A loudspeaker horn on a boat's hatch tilts by hand and stays where it is put. Its lug is squeezed between a fixed post and a loose piece, which is yours.

Datum: the post's axis at the lid's top face. The post is 25 mm in diameter and 27 high. Above a step at 10 mm, only a cheek on the starboard side remains, with its face 6 mm from the axis. The horn's lug, 12 mm thick and rounded to R6.5, fills the middle. An M5 pivot screw enters from port, 4.5 mm ahead of the axis and 19 mm up, with a 10 mm washer under its head.

The horn swings 10° either way. Someone may lean on it sideways with 100 N, 49 mm above the pivot. It lives in sun and spray; 150 a year.

The missing part of the post is a slice of a 25 mm cylinder, so I fill it with just that: flat face 6 mm from the axis, 17 mm high, top edge chamfered by 3.

A hand pushing the horn to port levers the lug about its lower end and presses the jaw's top outward with about 100 × 55.5 / 14.5 = 380 N. The jaw in turn levers on the lug's lower end, so the screw sees about 850 N, which an M5 holds. The jaw's flat foot stands on the post's step, so a tilting horn can't turn the jaw and work the screw loose.

The screw passes a 5.5 mm hole, and its washer lies in a 10.6 mm recess over a 3.5 mm floor. The recess is only 2.2 mm deep at the screw, so a button head stands about 1.6 mm proud of the flank. As the pivot lies ahead of the axis, the recess breaks out of the round flank there. I accept that.

Sintered PA12 is tough, doesn't rust against the post, and at this number needs no tool.

CAD program (build123d, mm):

```python
"""Post jaw. The loose cheek of the fork. It stands on the post's step, so the horn cannot turn it or its screw."""

from build123d import *

CLEAR = {2: 2.4, 3: 3.4, 4: 4.5, 5: 5.5, 6: 6.6, 8: 8.5, 12: 12.5, 16: 16.5, 22: 22.5}
POST_D = 25
POST_H = 27
POST_STEP = 10
POST_FLAT = 6
HORN_PIVOT = (-4.5, 0, 19)
JAW_T = 3.5
UP = (Align.CENTER, Align.CENTER, Align.MIN)
CUT = Mode.SUBTRACT
JAW_SEAT = Pos(*HORN_PIVOT) * Rot(90, 0, 0) * Pos(0, 0, POST_FLAT + JAW_T)


def rounds(places, d, z0, z1, mode=Mode.ADD):
    with Locations(*places), Locations((0, 0, z0)):
        Cylinder(d / 2, z1 - z0, align=UP, mode=mode)


def bores(places, d, z0, z1):
    rounds(places, d, z0, z1, CUT)


def turned(*profile, mode=Mode.ADD, place=Location()):
    """Revolves corners (radius, z) about z; a third number chamfers that corner."""
    points = []
    for before, (r, z, *edge), after in zip(profile[-1:] + profile[:-1], profile, profile[1:] + profile[:1]):
        corner = Vector(r, z)
        points += [corner + (Vector(*p[:2]) - corner).normalized() * edge[0] for p in (before, after)] if edge else [corner]
    with BuildSketch(Plane(place * Plane.XZ.location)) as half:
        Polygon(*points, align=None)
    revolve(half.sketch, Axis.Z.located(place), mode=mode)


with BuildPart() as jaw:
    turned((0, POST_STEP), (POST_D / 2, POST_STEP), (POST_D / 2, POST_H, 3), (0, POST_H))
    split(bisect_by=Plane.XZ.offset(POST_FLAT))
    bores([JAW_SEAT], CLEAR[5], -JAW_T, 0)
    bores([JAW_SEAT], 10.6, 0, POST_D / 2)  # seat for the washer; the screw's head stands partly proud

result = jaw.part
```
